Four uprights guide the two lifting beams of a foam cutter, and we need 48 a year. Heights are from the floor, offsets from the post's centre.

- Carriage: wheels run on two opposite faces 60 mm apart, on a line 15 mm toward the machine. At two of the posts each wheel has a rib 7.9 mm wide and 2 mm high to keep it on its line; at the other two the wheels are plain. Wheel axes travel from 770 to 2055 mm.
- Lift belt: 10 mm wide, two strands 52 mm apart over their backs, on a line 15 mm away from the machine. We want them covered.
- Idler pulley above: lowest point at 2095 mm. Motor pulley below: highest point at 552 mm. The motor plate bolts on at 597 and 629 mm and must slide to tension the belt.
- The post is held at 690 and 1953 mm.

The cutting wires pull sideways with up to 144 N at any height.

Wheel track, belt duct and sliding motor mount all call for grooves along the full length. A 60 x 60 slotted profile has them already, at ±15 mm. The ribs run in one pair of 8.2 mm slots while the treads roll on the lips. The belt's strands run inside the other pair, where the slot widens to 16.5 mm behind its mouth. The motor plate's nuts slide in the slots too.

Between its fixings the post spans 1263 mm. At mid-height, 144 N bends it by 144 x 1263³ / (48 x 70,000 x 385,000) = 0.2 mm.

It is 6063 profile sawn to 1510 mm, from 580 to 2090, which stays clear of both pulleys. It needs no holes or threads, since everything clamps in the slots. The cut edges are broken by 0.25 mm.

The model, in FreeCAD:

```python
"""Post. Its lower end lies at z = 0, which is 580 mm above the floor."""

import FreeCAD as App
import Part
from FreeCAD import Vector

Z = Vector(0, 0, 1)
BOTH = (-1, 1)
CELL = 30
HALF = CELL / 2
EDGE_R = 2
SLOT_W, SLOT_LIP, SLOT_ROOM, SLOT_DEPTH = 8.2, 2.2, 16.5, 9
SLOT_FLOOR, SLOT_WALL = 9, 3
CORE_D = 6.8
CORNER_VOID, CORNER_VOID_AT = 3.6, 11.6
VOID_ARM = 9.5
EDGE_BREAK = 0.25
POST_Z0 = 580
POST_Z1 = 2090

length = POST_Z1 - POST_Z0


def four_quarters(points):
    """A closed outline from its first quarter."""
    top = points + [(-x, y) for x, y in points[::-1]]
    return top + [(x, -y) for x, y in top[::-1]]


def prism(points):
    """A closed outline, extruded over the length of the post."""
    corners = [Vector(x, y, 0) for x, y in points]
    return Part.Face(Part.makePolygon(corners + corners[:1])).extrude(Z * length)


def rims(piece):
    """The edges of the lowest and the highest face."""
    return [e for e in piece.Edges if abs(e.CenterOfMass.z - length / 2) > length / 2 - 0.001]


cores = [(i * HALF, j * HALF) for i in BOTH for j in BOTH]
lip, floor, arm = HALF - SLOT_LIP, HALF - SLOT_DEPTH, VOID_ARM / 2

flank = [(floor, -SLOT_FLOOR / 2), (lip - SLOT_WALL, -SLOT_ROOM / 2), (lip, -SLOT_ROOM / 2), (lip, -SLOT_W / 2), (HALF, -SLOT_W / 2)]
slot = prism(flank + [(x, -y) for x, y in flank[::-1]])

void = [(SLOT_DEPTH, HALF + SLOT_FLOOR / 2), (arm, HALF + SLOT_FLOOR / 2 + SLOT_DEPTH - arm), (arm, HALF + lip)]
void = [(y, x) for x, y in void[::-1]] + [(SLOT_DEPTH + 3, SLOT_DEPTH), (SLOT_DEPTH, SLOT_DEPTH + 3)] + void

cuts = [prism(four_quarters(void))]
for x, y in cores:
    for turn, out in ((0, x), (90, y), (180, -x), (270, -y)):
        if out >= 0:
            cuts.append(slot.rotated(Vector(0, 0, 0), Z, turn).translated(Vector(x, y, 0)))
    cuts.append(Part.makeCylinder(CORE_D / 2, length, Vector(x, y, 0)))
for i in BOTH:
    for j in BOTH:
        corner = Vector(i * (HALF + CORNER_VOID_AT) - CORNER_VOID / 2, j * (HALF + CORNER_VOID_AT) - CORNER_VOID / 2, 0)
        cuts.append(Part.makeBox(CORNER_VOID, CORNER_VOID, length, corner))

member = Part.makeBox(2 * CELL, 2 * CELL, length, Vector(-CELL, -CELL, 0))
member = member.makeFillet(EDGE_R, [e for e in member.Edges if abs(e.CenterOfMass.z - length / 2) < 0.001])
member = member.cut(cuts)
member = member.makeChamfer(EDGE_BREAK, rims(member))

result = member
Part.show(result)
```
